This is the body of a robot arm's elbow: it holds motor and gear on a vertical axis z and joins the upper arm along x, with the datum where the two axes cross. The output bearing, 118.94 mm across, seats upward against z = −60.5; the motor's foot, 109 mm across, stands at z = −50.5, and eight M5 screws on a 99 mm circle and a 4 mm dowel at x = −49.5 pass between them. An 85 mm collar joins bearing and motor. The motor's rear plate is 117 mm across at z = 26 to 32, and a circuit board at z = 55 must be reached by hand once a cap is off. The arm's flange, 118.94 mm across, meets the port at x = 73.5 with ten M5 screws on a 105 mm circle. Its keyholes pass their heads and a 10° twist seats it; then an M2.5 locating screw, through the port's wall at the top at x = 75.5, enters a notch in the flange. Four wires enter through the port. Stops put 245 N m on the drive, 280 on the port; 1,500 a year, in dusty workshops.

Two large bores at right angles, with thick metal only at the screws, call for a casting. I choose A356, gravity die cast, because risers can feed the heavy places, then machine the seats.

The barrel is 127 mm across with a 4 mm wall at the rim, thickening downward with 1° of draft. A 10 mm ledge with an 88 mm bore is clamped between bearing and motor, so it carries the load and takes the motor's heat.

The port has a 119 mm socket, 7.5 mm deep. Its threads lie in 11 mm spokes with drafted pockets between them, and a slot 19 mm wide lets the wires through to the barrel. A 3.5 mm fillet eases the corner where port and barrel meet.

The rim slants 14°. It stands at about z = 68 over the port, whose top is at 62.5, but drops to 36 at the back, which leaves the board at z = 55 open to a hand.

CAD program (FreeCAD, mm):

```python
"""Elbow housing."""

import FreeCAD as App
import Part
from FreeCAD import Vector
from math import cos, hypot, radians, sin, sqrt, tan

PITCH = {2: 0.4, 2.5: 0.45, 3: 0.5, 4: 0.7, 5: 0.8, 6: 1, 8: 1.25}
CLEAR = {2: 2.4, 2.5: 2.9, 3: 3.4, 4: 4.5, 5: 5.5, 6: 6.6, 8: 9, 10: 11}
COUNTERBORE = {2.5: 5, 3: 6, 4: 7.5, 5: 9.5, 6: 11, 8: 14}
WASHER = {3: (6, 0.5), 5: (10, 1), 6: (12, 1.6)}  # ISO 10673, captive on the coupling screws: 160 MPa on the keyholes' edges
DRILL_POINT = 0.3  # in drill diameters
LEAD_IN = 0.5
DOWEL_GRIP = 0.02
RIM_SLANT = 14
CORE_DRAFT = 1
POCKET_DRAFT = 2
CREASE_RUN = 2.5  # length of the 1 mm step from nose to barrel
COUPLING_ANGLES = [a for a in range(0, 360, 30) if a % 180]
LOCATING_M = 2.5
SPOT_FACE = 0.1
RUN_GAP = 0.5
LEDGE_STOCK = 1
LEDGE_CUT = 3

ORIGIN, X, Y, Z = Vector(0, 0, 0), Vector(1, 0, 0), Vector(0, 1, 0), Vector(0, 0, 1)


class Elbow:
    """J3."""
    barrel_d, neck_d, wall, blend_r = 127, 125, 4, 3.5
    port_x, top_z, rim_z, band_w = 81, 80, 52, 7.5
    out = 77.5
    crease, swoop = 0.8, 22
    flange_d, flange_t, sunk, proud, locating_z = 119, 8.5, 7.5, 1.5, 2
    coupling_pcd, coupling_m, coupling_l = 105, 5, 18
    rib, hub_ring_r, mid_ring_r, pocket_r = 4, 24, 44, 2.5
    ledge_bore, ledge_t, mount_pcd, mount_m, mount_n = 88, 10, 99, 5, 8
    foot_d = 109
    bearing_t = 11
    dowel_d = 4


def z_nose(m): return m.sunk + m.band_w


def z_bearing(m): return z_nose(m) - m.proud


def z_origin(m): return m.sunk + m.out


def port_floor(m): return m.port_x - m.sunk


def coupling_depth(m): return m.coupling_l - WASHER[m.coupling_m][1] - m.flange_t + 1.6 * PITCH[m.coupling_m]


def polar(r, angle, z=0):
    return Vector(r * cos(radians(angle)), r * sin(radians(angle)), z)


def circle_of(pcd, count, start=0, z=0):
    return [polar(pcd / 2, start + 360 * i / count, z) for i in range(count)]


def revolved(corners):
    """A round piece from the corners (r, z) of its half section."""
    points = [Vector(r, 0, z) for r, z in corners]
    return Part.Face(Part.makePolygon(points + points[:1])).revolve(ORIGIN, Z, 360)


def tapped_hole(d, depth):
    """A blind thread from z = 0 downward, with the tap drill's run-on and point."""
    core, bottom = (d - PITCH[d]) / 2, -depth - 1.6 * PITCH[d]
    return revolved([(0, 0), (d / 2, 0), (d / 2, -depth), (core, -depth), (core, bottom), (0, bottom - 2 * core * DRILL_POINT)])


def coupling_socket(m):
    """What is machined out of a port to take a keyhole flange: pilot bore, ten threads, and the locating screw's thread at +x. z = 0 is the floor."""
    r = m.flange_d / 2
    socket = revolved([(0, 0), (r, 0), (r, m.sunk - 0.3), (r + 0.3, m.sunk), (0, m.sunk)])
    thread = tapped_hole(m.coupling_m, coupling_depth(m))
    tools = [thread.translated(polar(m.coupling_pcd / 2, a)) for a in COUPLING_ANGLES]
    tools.append(Part.makeCylinder(LOCATING_M / 2, 5, Vector(r - 1, 0, m.locating_z), X))
    tools.append(Part.makeCylinder(COUNTERBORE[LOCATING_M] / 2, 4, Vector(m.neck_d / 2 - SPOT_FACE, 0, m.locating_z), X))
    return socket.multiFuse(tools).removeSplitter()


def port_placement(m):
    return App.Placement(Vector(port_floor(m), 0, 0), App.Rotation(Z, Vector(0, -1, 0), X, "ZXY"))


def housing_skin(m):
    """The solid T: barrel, slimmer nose below a curved crease, side port and slanted rim."""
    r, neck, nose = m.barrel_d / 2, m.neck_d / 2, m.band_w - m.out
    crease = nose + m.crease
    sections = []
    for z in (crease - 0.5, crease + m.swoop + 2 * CREASE_RUN):
        a, b = neck + (z - crease) / CREASE_RUN, neck + (z - crease - m.swoop) / CREASE_RUN
        ellipse = Part.Ellipse(Vector(-a, 0, z), Vector(0, -b, z), Vector(0, 0, z))
        sections.append(Part.Wire([ellipse.toShape()]))
    skin = Part.makeLoft(sections, True, True)
    top = max(skin.Faces, key=lambda f: f.CenterOfMass.z)
    skin = skin.fuse(top.extrude(Vector(0, 0, m.out + m.top_z)))
    barrel = Part.makeCylinder(r, 4 * m.out, Vector(0, 0, -2 * m.out)).rotated(ORIGIN, Z, 180)
    skin = skin.common(barrel).removeSplitter()
    skin = skin.fuse(Part.makeCylinder(neck, m.out, Vector(0, 0, nose)).rotated(ORIGIN, Z, 180)).removeSplitter()
    skin = skin.fuse(Part.makeCylinder(neck, m.port_x).rotated(ORIGIN, Y, 90)).removeSplitter()
    above = Part.makeBox(400, 400, 200, Vector(-200, -200, 0)).rotated(ORIGIN, Y, -RIM_SLANT)
    return skin.cut(above.translated(Vector(0, 0, m.rim_z)))


def crotch(body, m):
    """The edges where the side port meets the barrel."""
    def on_both(p):
        return abs(hypot(p.x, p.y) - m.barrel_d / 2) + abs(hypot(p.y, p.z) - m.neck_d / 2) < 0.01
    return [e for e in body.Edges if on_both(e.valueAt(e.FirstParameter + 0.4 * (e.LastParameter - e.FirstParameter)))]


def sector(r0, r1, rib, corner, span=30):
    """The outline between two rings and two spokes, span degrees apart."""
    half = radians(span / 2)
    along, across = Vector(cos(half), sin(half), 0), Vector(sin(half), -cos(half), 0)
    gap = rib / 2 + corner
    # centres of the rounded corners
    inner = along * sqrt((r0 + corner) ** 2 - gap ** 2) + across * gap
    outer = along * sqrt((r1 - corner) ** 2 - gap ** 2) + across * gap

    def middle(centre, p, q):
        return centre + (p + q - centre * 2).normalize() * corner

    a, b = inner * (r0 / (r0 + corner)), inner - across * corner
    c, d = outer - across * corner, outer * (r1 / (r1 - corner))
    side = [a, middle(inner, a, b), b, c, middle(outer, c, d), d]
    a, ab, b, c, cd, d = side
    a2, ab2, b2, c2, cd2, d2 = [Vector(p.x, -p.y, 0) for p in side]
    curves = [
        Part.Arc(a, ab, b),
        Part.LineSegment(b, c),
        Part.Arc(c, cd, d),
        Part.Arc(d, Vector(r1, 0, 0), d2),
        Part.Arc(d2, cd2, c2),
        Part.LineSegment(c2, b2),
        Part.Arc(b2, ab2, a2),
        Part.Arc(a2, Vector(r0, 0, 0), a),
    ]
    return Part.Wire([curve.toShape() for curve in curves])


def slot(length, r):
    """A slot's outline, from the origin along x; length is between the centres of its ends."""
    curves = [
        Part.LineSegment(Vector(0, -r, 0), Vector(length, -r, 0)),
        Part.Arc(Vector(length, -r, 0), Vector(length + r, 0, 0), Vector(length, r, 0)),
        Part.LineSegment(Vector(length, r, 0), Vector(0, r, 0)),
        Part.Arc(Vector(0, r, 0), Vector(-r, 0, 0), Vector(0, -r, 0)),
    ]
    return Part.Wire([curve.toShape() for curve in curves])


def draft_inset(depth):
    return depth * tan(radians(POCKET_DRAFT))


def drafted_sector(r0, r1, rib, corner, depth, span=30):
    """The pocket between two rings and two spokes."""
    inset = draft_inset(depth)
    mouth = sector(r0, r1, rib, corner, span)
    bottom = sector(r0 + inset, r1 - inset, rib + 2 * inset, corner - inset, span)
    return Part.makeLoft([mouth, bottom.translated(Vector(0, 0, depth))], True, True)


def port_pockets(m):
    """The pockets of the wheel-like side port, down to the barrel's wall, and the wire opening through it."""
    depth = port_floor(m) - 0.2 * m.barrel_d
    width, reach = 0.8 * m.hub_ring_r, m.mid_ring_r - m.rib / 2
    inner = drafted_sector(m.hub_ring_r + m.rib / 2, reach, m.rib, m.pocket_r, 0.7 * depth)
    outer = drafted_sector(reach + m.rib, m.flange_d / 2 - 1.5, 2.2 * m.coupling_m, m.pocket_r, depth)
    tools = [inner.rotated(ORIGIN, Z, 45 + 30 * i) for i in range(10)]
    tools += [outer.rotated(ORIGIN, Z, 15 + 30 * i) for i in range(12)]
    # a double pocket cores out the metal beside the wire opening
    tools.append(drafted_sector(m.hub_ring_r + m.rib / 2, reach - LEAD_IN, m.rib, m.pocket_r, 0.7 * depth, span=60))
    hub_r = m.hub_ring_r - m.rib / 2
    pockets = Part.makeCone(hub_r, hub_r - draft_inset(depth), depth).multiFuse(tools)

    opening_depth = 0.6 * depth
    mouth = slot(reach - width / 2, width / 2)
    bottom = slot(reach - width / 2, width / 2 - draft_inset(opening_depth))
    opening = Part.makeLoft([mouth, bottom.translated(Vector(0, 0, opening_depth))], True, True)

    inward = (port_placement(m) * App.Placement(ORIGIN, App.Rotation(X, 180))).toMatrix()
    barrel = Part.makeCylinder(m.barrel_d / 2 - 0.3, 2 * m.barrel_d, Vector(0, 0, -m.barrel_d)).rotated(ORIGIN, Z, 180)
    return pockets.transformed(inward).cut(barrel).fuse(opening.transformed(inward)).removeSplitter()


def housing_room(m):
    """The drafted inside of the barrel, down to the ledge that carries motor and output bearing, and the bearing's seat below it."""
    nose, seat = m.band_w - m.out, z_bearing(m) + m.bearing_t - z_origin(m)
    ledge, bore = seat + m.ledge_t + LEDGE_STOCK, m.flange_d / 2

    def inside(z):
        return m.barrel_d / 2 - m.wall + (z - m.rim_z) * tan(radians(CORE_DRAFT))

    room = revolved([(0, nose - 5), (bore, nose - 5), (bore, seat), (m.ledge_bore / 2, seat), (m.ledge_bore / 2, ledge),
                     (inside(ledge), ledge), (inside(m.top_z), m.top_z), (0, m.top_z)])
    edges = [e for e in room.Edges if isinstance(e.Curve, Part.Circle) and abs(e.Curve.Radius - inside(ledge)) < 1e-4]
    return room.makeFillet(1.5, edges)


def mount_holes(m, z):
    return circle_of(m.mount_pcd, m.mount_n, 180 / m.mount_n, z)


def ledge_dowel(m, z):
    return polar(m.mount_pcd / 2, 180, z)


m = Elbow

nose, seat = m.band_w - m.out, z_bearing(m) + m.bearing_t - z_origin(m)
part = housing_skin(m).cut(housing_room(m))
part = part.cut(Part.makeCone(m.flange_d / 2 + 0.3, m.flange_d / 2 - 1, 1.3, Vector(0, 0, nose)))
for p in mount_holes(m, seat):
    part = part.cut(Part.makeCylinder(CLEAR[m.mount_m] / 2, m.ledge_t, p))
part = part.cut(Part.makeCylinder((m.dowel_d - DOWEL_GRIP) / 2, m.ledge_t, ledge_dowel(m, seat)))
# the motor case stands on this face, and sheds its heat through it
part = part.cut(Part.makeCylinder((m.foot_d + RUN_GAP) / 2, LEDGE_CUT, Vector(0, 0, seat + m.ledge_t)))
part = part.cut(port_pockets(m)).removeSplitter()
part = part.makeFillet(m.blend_r, crotch(part, m))
part = part.cut(coupling_socket(m).transformed(port_placement(m).toMatrix()))

result = part.removeSplitter()
Part.show(result)
```
